- Job: closes the window in a track frame's outer plate through which a fitter reaches the nut of the track tensioner.
- The window is a round-ended slot, 90 mm long and 40 mm high, in 8 mm steel plate. Its centre is the datum.
- Two tapped M8 holes lie on the window's long axis, 60 mm either side of the centre.
- The plate's top edge is 48 mm above the centre.
- It must keep out packed mud and thrown stones. It carries no other load and need not seal against water.
- Taken off in the yard with one spanner.
- 300 a year.

This is a cover that gets kicked, scraped and hosed, so plain S235 sheet, 3 mm thick, does the job. It is laser-cut flat and powder coated, with no fold.

I make it 152 × 58 mm. That overlaps the window by 9 mm above and below, enough to hold mud back, and stays 19 mm under the plate's edge. At the ends the length follows from the screws: their centres stand 16 mm inside the rim. The ends are rounded to 28 mm, almost a half circle, so there is no corner for a branch to lift.

The holes are 9 mm for M8. With an M8 × 12 screw, 9 mm are left for the 8 mm plate, so its whole thread is used and the screw hardly shows behind it.

CAD program (FreeCAD, mm):

```python
"""Hatch."""

import FreeCAD as App
import Part
from FreeCAD import Vector
import math

CLEAR = {4: 4.5, 6: 6.6, 8: 9, 10: 11, 12: 13.5, 14: 15.5, 16: 17.5, 20: 22}  # clearance holes
HATCH_T = 3
HATCH_BOLTS = [(-60, 0), (60, 0)]


def oblong(length, width, r):
    """Wire of a rectangle about the origin, with corners of radius r."""
    x, y = length / 2, width / 2
    m = r * (1 - math.sqrt(0.5))
    return Part.Wire([
        Part.LineSegment(Vector(-x + r, -y, 0), Vector(x - r, -y, 0)).toShape(),
        Part.Arc(Vector(x - r, -y, 0), Vector(x - m, -y + m, 0), Vector(x, -y + r, 0)).toShape(),
        Part.LineSegment(Vector(x, -y + r, 0), Vector(x, y - r, 0)).toShape(),
        Part.Arc(Vector(x, y - r, 0), Vector(x - m, y - m, 0), Vector(x - r, y, 0)).toShape(),
        Part.LineSegment(Vector(x - r, y, 0), Vector(-x + r, y, 0)).toShape(),
        Part.Arc(Vector(-x + r, y, 0), Vector(-x + m, y - m, 0), Vector(-x, y - r, 0)).toShape(),
        Part.LineSegment(Vector(-x, y - r, 0), Vector(-x, -y + r, 0)).toShape(),
        Part.Arc(Vector(-x, -y + r, 0), Vector(-x + m, -y + m, 0), Vector(-x + r, -y, 0)).toShape(),
    ])


def plate(outline, t, *drilled):
    """A flat plate; drilled: (diameter, places)."""
    flat = Part.Face(outline).extrude(Vector(0, 0, t))
    for d, places in drilled:
        for x, y in places:
            flat = flat.cut(Part.makeCylinder(d / 2, t + 2, Vector(x, y, -1)))
    return flat


result = plate(oblong(152, 58, 28), HATCH_T, (CLEAR[8], HATCH_BOLTS))
Part.show(result)
```
